A vacuum gauge brings 2.8 kV into its chamber on a central pin. Your part insulates that pin and forms part of the vacuum wall.

Measure from its vacuum-side end. A nickel-iron sleeve, bore 7.5 mm and outside 8.5 mm, begins at 3 and ends at 11. It is earthed and must be joined vacuum-tight to this part near its lower end. The bore of the surrounding metal is 11 mm.

The pin, also nickel-iron, is 3.06 mm thick up to 2.5 and 3.5 mm above that. Its shoulder must rest on this part while the joint is made. From 20 the pin is 2 mm thick, and a spring contact on it begins at 21.

Vacuum is on the lower side, air on the upper. A fault can bring 10 bar absolute, which pushes outward with about 40 N. The gauge is baked at 200 °C. The yearly need is 3,000.

Only a ceramic insulates, holds vacuum and takes brazing as well as baking. Alumina is the choice, because nickel-iron of this kind shrinks nearly with it. It is pressed and fired, so the shape has steps but no undercuts.

A foot, 9 mm across and 3 high, bears on the sleeve's end, so overpressure pushes the joint together. Above it a land of 7.4 mm, 2.5 mm long, leaves a braze gap of 0.05 mm in the sleeve. The pin's land is a bore of 3.16 mm, also 2.5 mm long. Only these two are ground and metallised.

The bore then widens to 3.7 mm, and the ledge carries the pin's shoulder. The shank is 6.8 mm, clear of the sleeve, and ends at 20, 9 mm beyond it. The surface path from pin to earth is about 10 mm in air and 6 mm in vacuum.

CAD program (CadQuery, mm):

```python
"""Insulator. stock: what is left on the two braze lands for grinding."""

import cadquery as cq

PLAY = 0.1
BREAK = 0.3
SLEEVE_BORE = 7.5
INSULATOR_D, INSULATOR_FOOT, SHANK_D, INSULATOR_L, BRAZE_L, BRAZE_GAP = 9, 3, 6.8, 20, 2.5, 0.05
PIN_D = 3.5
PIN_LAND = 3.06
stock = 0

insulator = (
    cq.Workplane("XY")
    .circle(INSULATOR_D / 2)
    .extrude(INSULATOR_FOOT)
    .faces(">Z")
    .workplane()
    .circle(SLEEVE_BORE / 2 - BRAZE_GAP + stock)
    .extrude(BRAZE_L)
    .faces(">Z")
    .workplane()
    .circle(SHANK_D / 2)
    .extrude(INSULATOR_L - INSULATOR_FOOT - BRAZE_L)
    .faces("<Z or >Z")
    .edges()
    .chamfer(BREAK)
    .faces(">Z")
    .workplane()
    .cboreHole(PIN_LAND + 2 * (BRAZE_GAP - stock), PIN_D + 2 * PLAY, INSULATOR_L - BRAZE_L)
)

result = insulator
```
